We need the hip of a toy robot: visible skirt, gearbox lid, motor mount and waist pivot. 200,000 a year.

Datum: motor axis, floor's top z 0; y rearward, mm.
- Motor: 7 x 16, z -2.8 to 13.2, leads out on top, with a plug 3 x 1.2 across.
- Plate: turns ±22° from z 0.1, bore 9.55 tapering 0.6°, 15.6 N mm. Hollow below to z 5.1, inside radius 10.5; end walls run (0, 1.3) to (±11, 4). Lugs sweep radius 13.6 up to z 2.6; arms pass over the sides from z 3.9.
- Torso: 1.3 thick shelf above z 14.3, opening 5.7 square; floor from z 6.4, with a 9.4 hole round the sleeve; must not turn.
- Second gear: (0, 9), 4.7 across, top 2.4; 1.2 pin to z 4; meshes rearward.
- First gear: (4.55, 4.5), top -3.7; 1.0 pin to -1.8.
- Deck below: rim z -4.8; 3.7 bosses topping at -2.8, at (±7.2, -6.2), (±9.4, 9.7); 1.7 screws from above.
- Leg levers, 1.5 thick: x ±12.3, y -5 to 3.
- Thighs: x ±5.7 to ±16, up to -9. Each carries a tee that sits in the deck and is backed from above and outside by this part: x ±10.6 to ±15.4, y -7.6 to 4, from z -7.6 to a top that falls outward from -4.9 to -5.2.

Everything is placed from the motor's axis, so one ABS moulding holds the motor, the plate and the tops of the gear pins, and no joint adds error between them.

A sleeve rises from the floor. The motor presses into its bore, centred by three crush ribs and gripped at the top; the plate turns on its outside, 9.4 mm at the foot. About 1.1 mm of wall remains. Above it a 5.6 mm square neck and an 8.4 mm flange lock into the torso's shelf against turning and lifting. Two slides form that neck. A 3.4 mm hole lets the leads out.

Two stops 2 mm high meet the plate's end walls at 22°. A bridge over the second gear holds its pin's top and ends at y 10.3, so the teeth show to the rear.

Sockets under the floor fit the deck's bosses. Those beside the first gear are closest, with 0.08 mm of play, and set the mesh. Slots pass the levers, and the skirt arches over the thighs.

The model, in build123d:

```python
"""Hip shell."""

import math
from functools import cache
from build123d import *

WALL, THIN_WALL = 1.1, 1  # the thin wall is that of the skirt and the rear
DRAFT, SHUT_OFF = 1, 3
PLAY = 0.2
REGISTER = 0.08
LEAD_IN = 0.3
SEAT = 0.1  # round trapped pieces
LOCATE = 0.04  # round captive pins
MOTOR_GRIP = 0.03
RIB_CRUSH = 0.09
SCREW_CLEAR = 1.95
SCREW_WELL = 3.5
BOSS_D, CUP_D = 3.7, 5.5
LEG_NECK_X = (10.6, 15.4)
LEG_FLANGE_H = 2.4
LEVER_X = 12.3
SKIRT = [  # (z, half outline in x and y)
    (-14.3, [(0, -14.4), (12.5, -14.4, 30), (20.5, -7.2, 1), (20.9, 0.4, 1), (12, 8.4), (0, 8.4)]),
    (-11.3, [(0, -14.2), (12.4, -14.2, 30), (20.3, -7.1, 1), (20.7, 0.3, 1), (11.9, 8.2), (0, 8.2)]),
    (4.3, [(0, -12.8), (9.2, -12.8, 22), (15.4, -7, 1), (15.5, 1.5, 1), (11, 5.4), (0, 5.4)]),
]
SKIRT_ARCH = [(0, -7.2), (14.3, -5.5, 3), (20.3, -15), (0, -15)]  # (x, z)
SKIRT_REAR_ARCH = [(0, -8.6), (15, -8.6, 3), (20.3, -15), (0, -15)]
HIP_RIM = [(0, 1.3), (13.2, 1.8, 0.5), (14.7, 4.2, 0.4), (25, 4.2), (25, 8), (0, 8)]  # (x, z)
HIP_RIM_SIDE = [(-7.5, 4.3), (0, 3.3, 1), (3.2, 0), (20, 0), (20, 8), (-7.5, 8)]  # (y, z)
HIP_TRAY = [(0, -11.8), (8.8, -11.8, 20), (14.2, -6.6, 0.6), (14.2, 12), (0, 12)]
HIP_REAR = [(0, 5), (11.2, 5), (13.3, 11.3, 2.8), (5, 15.5, 8), (0, 15.5)]
HIP_SPLIT_Z = -4.8
SKIRT_RIB = [(11, 4.6), (13.9, 4.6), (13.9, 7, 0.3), (11, 7)]  # at the skirt's rear end; it runs down to the hem
BUCKLE = [(-12, 1.4), (-14, 1.4, 0.3), (-16.9, -3, 0.4), (-16.7, -5.2, 0.4), (-14.4, -12.9, 0.4), (-13, -12.9, 0.3), (-12.4, -6), (-12, -6)]  # (y, z)
BUCKLE_HALF, BUCKLE_CREST_Z = 3.4, -3
BUCKLE_WINDOW = [(-15, -6.4), (-14.65, -11.6), (-18, -11.6), (-18, -6.4)]
BUCKLE_WINDOW_HALF = 1.9
HIP_SCREWS = [(7.2, -6.2), (9.4, 9.7)]
HIP_SCREW_Z, HIP_SOCKET_L = -1.7, 1.1
DECK_Z = (-9.2, -8.1)
LEG_SEAT_Z = -7.6
LEG_RIBS_Y = (-4.6, -0.6)
SLEEVE_D, SLEEVE_DRAFT, SLEEVE_TOP, SLEEVE_NECK, SLEEVE_NECK_H = 9.4, 0.6, 14.3, 5.6, 1.3
SLEEVE_FLANGE_D, SLEEVE_FLANGE_H, LEAD_HOLE = 8.4, 1, 3.4  # the motor's plug passes the hole
MOTOR_D = 7
MOTOR_L = 16
MOTOR_Z = -2.8
MODULE = 0.4
PINION_TEETH, WHEEL_TEETH, LAST_TEETH, RING_TEETH = 8, 24, 9, 54
LAST_R = (1.4, 2.33)
GEAR_PINS = [(1, 8, -9.8), (1.2, 12, -8)]
MOTOR_GRIP_L = 2.8
GEAR_1_Z, GEAR_1_L, GEAR_2_Z, GEAR_2_L = -7.5, 3.8, -5.6, 8
MESH = MODULE * (PINION_TEETH + WHEEL_TEETH) / 2
GEAR_2_AT = (0, MODULE * (RING_TEETH - LAST_TEETH) / 2)
GEAR_1_AT = (math.sqrt(MESH**2 - GEAR_2_AT[1] ** 2 / 4), GEAR_2_AT[1] / 2)
BRIDGE, BRIDGE_H = [(0, 7.4), (3.9, 7.4), (3.9, 9.4), (0.8, 10.3), (0, 10.3)], 4.8  # over the last pinion; it holds the top of its pin
PLATE_SWING = 22  # degrees each way, to the stops; 2 further, the plate's idle arm would meet the robot's backpack
PLATE_STOP, PLATE_STOP_H = [(5.9, 2.75), (8.3, 3.35), (6.9, 7.1), (5.5, 6)], 2  # on the hollow's end wall, at the end of the swing
ADD, CUT, KEEP = Mode.ADD, Mode.SUBTRACT, Mode.INTERSECT


def tan(degrees):
    return math.tan(math.radians(degrees))


def polar(r, degrees):
    return r * math.cos(math.radians(degrees)), r * math.sin(math.radians(degrees))


def at_x(x, per_y=0, per_z=0):
    return lambda y, z: Vector(x + per_y * y + per_z * z, y, z)


def at_y(y, per_x=0, per_z=0):
    return lambda x, z: Vector(x, y + per_x * x + per_z * z, z)


def at_z(z, per_x=0, per_y=0):
    return lambda x, y: Vector(x, y, z + per_x * x + per_y * y)


def flipped(corners, sign=-1):
    return [(sign * c[0], *c[1:]) for c in corners]


def shifted(corners, a, b=0):
    return [(c[0] + a, c[1] + b, *c[2:]) for c in corners]


def both(half):
    """The whole outline from a half that starts and ends on the middle line."""
    side = half[1:-1]
    start, end = ([] if tip[1] == near[1] else [tip] for tip, near in ((half[0], side[0]), (half[-1], side[-1])))
    return start + side + end + flipped(side[::-1])


def rect(a0, a1, b0, b1, r=0):
    return [(a0, b0, r), (a1, b0, r), (a1, b1, r), (a0, b1, r)]


def inset(corners, t):
    """The outline moved inward by t."""
    ring = [Vector(*c[:2]) for c in corners]
    turn = math.copysign(1, sum(a.cross(b).Z for a, b in zip(ring, ring[1:] + ring[:1])))
    moved = []
    for k, corner in enumerate(corners):
        u, v = (ring[k] - ring[k - 1]).normalized(), (ring[(k + 1) % len(ring)] - ring[k]).normalized()
        p = ring[k] + Vector(0, 0, turn).cross(u + v) * (t / (1 + u.dot(v)))
        r = corner[2] if len(corner) > 2 else 0
        moved.append((p.X, p.Y, r and max(r - math.copysign(1, turn * u.cross(v).Z) * t, 0.2)))
    return moved


def outline(corners, at):
    """A sketch of lines and corner arcs on the plane at."""
    ring, runs = [at(*c[:2]) for c in corners], []
    for k, corner in enumerate(corners):
        p, r = ring[k], corner[2] if len(corner) > 2 else 0
        a, b = ring[k - 1] - p, ring[(k + 1) % len(ring)] - p
        half = math.radians(a.get_angle(b)) / 2
        r = min(r, 0.49 * min(a.length, b.length) * math.tan(half))
        u, v = a.normalized(), b.normalized()
        runs.append([p + u * (r / math.tan(half)), p + (u + v).normalized() * (r / math.sin(half) - r), p + v * (r / math.tan(half))] if r else [p])
    edges = []
    for run, following in zip(runs, runs[1:] + runs[:1]):
        if len(run) == 3:
            edges.append(Edge.make_three_point_arc(*run))
        edges.append(Edge.make_line(run[-1], following[0]))
    return Face(Wire(edges))


def blend(*sketches, edge=0, ruled=True, mode=ADD):
    """Feature: a loft through the sketches; edge rounds the rim of the last."""
    with BuildPart() as feature:
        loft(sketches, ruled=ruled)
        if edge:
            fillet(feature.faces().sort_by_distance(sketches[-1].center())[0].edges(), edge)
    add(feature.part, mode=mode)


def pad(at, start, end, corners, draft=DRAFT, edge=0, mode=ADD):
    """Feature: the outline extruded from start to end, narrowing by the draft."""
    blend(outline(corners, at(start)), outline(inset(corners, abs(end - start) * tan(draft)), at(end)), edge=edge, mode=mode)


def pocket(at, start, end, corners, draft=DRAFT):
    pad(at, start, end, corners, draft, mode=CUT)


def boss(at, start, end, centre, d, draft=0, edge=0, mode=ADD):
    """Feature: a round boss of diameter d at start, narrowing by the draft."""
    foot, tip, length = at(start)(*centre), at(end)(*centre), abs(end - start)
    with BuildPart(Plane(foot, z_dir=tip - foot)) as feature:
        if draft:
            Cone(d / 2, d / 2 - length * tan(draft), length, align=(Align.CENTER, Align.CENTER, Align.MIN))
        else:
            Cylinder(d / 2, length, align=(Align.CENTER, Align.CENTER, Align.MIN))
        if edge:
            chamfer(feature.faces().filter_by(GeomType.PLANE).sort_by_distance(tip)[0].edges(), edge)
    add(feature.part, mode=mode)


def bore(at, start, end, centre, d, draft=0, lead=0):
    """Feature: a cored hole from its mouth at start; lead chamfers the mouth."""
    boss(at, start, end, centre, d, draft, mode=CUT)
    if lead:
        boss(at, start, start + math.copysign(2 * lead, end - start), centre, d + 2 * lead, 45, mode=CUT)


def hip_screws():
    return [(side * x, y) for x, y in HIP_SCREWS for side in (1, -1)]


@cache
def hip_skin():
    with BuildPart() as skin:
        blend(*[outline(both(half), at_z(z)) for z, half in SKIRT])
        pad(at_z, SKIRT[0][0], 0, inset(both(HIP_REAR), (SKIRT[0][0] - HIP_SPLIT_Z) * tan(DRAFT)), edge=0.4)
        pocket(at_y, -20, 20, both(HIP_RIM), 0)
        pocket(at_x, -25, 25, HIP_RIM_SIDE, 0)
        pocket(at_z, 0, 6, both(HIP_TRAY), -DRAFT)
        for side in (1, -1):
            pad(at_z, SKIRT[0][0], 0, flipped(inset(SKIRT_RIB, -0.1), side), 0.5)
        with BuildPart():
            pad(at_x, -BUCKLE_HALF - 1, BUCKLE_HALF + 1, BUCKLE, 0)
            blend(*[outline(rect(-half, half, -20, -10), at_z(z)) for z, half in ((-14, BUCKLE_HALF), (BUCKLE_CREST_Z, BUCKLE_HALF - 0.15), (2, BUCKLE_HALF - 0.5))], mode=KEEP)
        for at in hip_screws():
            bore(at_z, HIP_SCREW_Z, 1, at, SCREW_WELL)
        boss(at_z, 0, SLEEVE_TOP, (0, 0), SLEEVE_D, SLEEVE_DRAFT, edge=0.5)
        pad(at_z, SLEEVE_TOP, SLEEVE_TOP + SLEEVE_NECK_H, rect(-SLEEVE_NECK / 2, SLEEVE_NECK / 2, -SLEEVE_NECK / 2, SLEEVE_NECK / 2, 0.4), 0)
        boss(at_z, SLEEVE_TOP + SLEEVE_NECK_H, SLEEVE_TOP + SLEEVE_NECK_H + SLEEVE_FLANGE_H, (0, 0), SLEEVE_FLANGE_D, 2, edge=0.2)
        for side in (1, -1):
            with BuildPart(mode=Mode.PRIVATE) as stop:
                pad(at_z, 0, PLATE_STOP_H, flipped(PLATE_STOP, side), 0.5)
            add(stop.part.rotate(Axis.Z, side * PLATE_SWING))
        pad(at_z, 0, BRIDGE_H, both(BRIDGE), 0.5)
    return skin.part


def pinion_well():
    """The last pinion's way up through the hip's floor, to the bridge; its sides are flat, for the mould's shut-off."""
    octagon = [polar((LAST_R[1] + PLAY) / math.cos(math.pi / 8), 45 * (k + 0.5)) for k in range(8)]
    with BuildPart() as well:
        pad(at_z, GEAR_2_Z + GEAR_2_L + SEAT, -2 * WALL, shifted(octagon, *GEAR_2_AT), -SHUT_OFF)
    return well.part


motor_top, gear_1_top = MOTOR_Z + MOTOR_L, GEAR_1_Z + GEAR_1_L
with BuildPart() as hip:
    with BuildPart(mode=Mode.PRIVATE) as room:
        (low, _), (knee, wide), (high, narrow) = SKIRT
        under_floor = [tuple(a + (b - a) * (-WALL - knee) / (high - knee) for a, b in zip(p, q)) for p, q in zip(wide, narrow)]
        blend(*[outline(inset(both(half), THIN_WALL), at_z(z)) for z, half in ((low - 1, SKIRT[0][1]), (knee, wide), (-WALL, under_floor))])
        pad(at_z, HIP_SPLIT_Z - 1, -WALL, inset(both([(0, 0), (11.2, 0), *HIP_REAR[1:]]), THIN_WALL))
        pad(at_z, SKIRT[0][0], -WALL, rect(-BUCKLE_HALF + WALL, BUCKLE_HALF - WALL, BUCKLE[5][0] - 0.4, -10))
        for at in hip_screws():
            boss(at_z, 0, HIP_SCREW_Z - WALL - HIP_SOCKET_L, at, CUP_D + 0.1, 0.5, mode=CUT)
        boss(at_z, 0, MOTOR_Z + 0.2, (0, 0), SLEEVE_D + 0.2, DRAFT, mode=CUT)
        boss(at_z, 0, gear_1_top + 0.2, GEAR_1_AT, 3.9, DRAFT, mode=CUT)
        flank, crown = LEG_NECK_X[1] + SEAT, LEG_SEAT_Z + LEG_FLANGE_H + 0.3
        tee = [(LEVER_X, crown), (flank, crown), (flank, LEG_SEAT_Z + 0.5), (flank + 0.6, DECK_Z[1]), (LEVER_X, DECK_Z[1])]
        for side in (1, -1):
            with BuildPart(mode=CUT):  # these ribs back the top and the flank of the legs' tees
                for y in LEG_RIBS_Y:
                    pad(at_z, 0, LEG_SEAT_Z, flipped(rect(LEVER_X + 1.3, 22, y - 0.6, y + 0.6), side), 0.5)
                pocket(at_y, -9, 3, flipped(tee, side), 0)
    add(hip_skin())
    add(room.part, mode=CUT)
    with BuildPart(mode=CUT):
        pad(at_y, -20, -3, both(SKIRT_ARCH), 0)
        pad(at_x, -BUCKLE_HALF - 0.01, BUCKLE_HALF + 0.01, [(-21, -20), (-21, 0), *BUCKLE[:-5:-1], (BUCKLE[4][0], -20)], 0, mode=CUT)
    pocket(at_y, -3, 20, both(SKIRT_REAR_ARCH), 0)
    pocket(at_z, SKIRT[0][0] - 1, HIP_SPLIT_Z, both([(0, 2), (9, 2), (11.3, 5.2), (15, 11.3), (15, 17), (0, 17)]), -0.1)
    pocket(at_x, -BUCKLE_WINDOW_HALF, BUCKLE_WINDOW_HALF, BUCKLE_WINDOW, 0)
    bore(at_z, MOTOR_Z + 0.2, motor_top - MOTOR_GRIP_L, (0, 0), MOTOR_D + 0.24, 0.55, lead=0.2)
    bore(at_z, motor_top - MOTOR_GRIP_L, motor_top, (0, 0), MOTOR_D - MOTOR_GRIP, 0.55)
    with BuildPart(mode=Mode.PRIVATE) as rib:  # crush ribs centre the motor and keep it from turning
        crest = (MOTOR_D - RIB_CRUSH) / 2
        pad(at_y, -0.3, 0.3, [(crest + 0.3, MOTOR_Z + 0.5), (crest, MOTOR_Z + 1.1), (crest, motor_top - MOTOR_GRIP_L), (crest + 0.3, motor_top - MOTOR_GRIP_L)], 0)
    for angle in (30, 150, 270):
        add(rib.part.rotate(Axis.Z, angle))
    bore(at_z, motor_top, 20, (0, 0), LEAD_HOLE, lead=0.5)
    add(pinion_well(), mode=CUT)
    for at, mouth, (d, length, low) in zip((GEAR_1_AT, GEAR_2_AT), (gear_1_top + 0.2, GEAR_2_Z + GEAR_2_L + SEAT), GEAR_PINS):
        bore(at_z, mouth, low + length + PLAY, at, d + LOCATE, lead=LEAD_IN)
    for at in hip_screws():  # the two sockets beside the first gear locate the deck
        bore(at_z, HIP_SCREW_Z, HIP_SCREW_Z - WALL, at, SCREW_CLEAR)
        bore(at_z, HIP_SCREW_Z - WALL - HIP_SOCKET_L, HIP_SCREW_Z - WALL, at, BOSS_D + (REGISTER if at[0] > 0 else PLAY), lead=LEAD_IN)
    slot = [(LEVER_X - 1.15, -5.4), (LEVER_X + 1.15, -5.4), (LEVER_X + 1.15, 2.9), (LEVER_X + 0.7, 3.4), (LEVER_X - 1.15, 3.4)]
    for side in (1, -1):
        pocket(at_z, -8, 0.5, flipped(slot, side), 0.6)
        pocket(at_z, -WALL, 0.5 - WALL, flipped([(LEVER_X - 1.6, 0), (LEVER_X + 1.6, 0), (LEVER_X + 1.6, 3), (LEVER_X + 0.9, 3.8), (LEVER_X - 1.6, 3.8)], side), 45)

result = hip.part
```
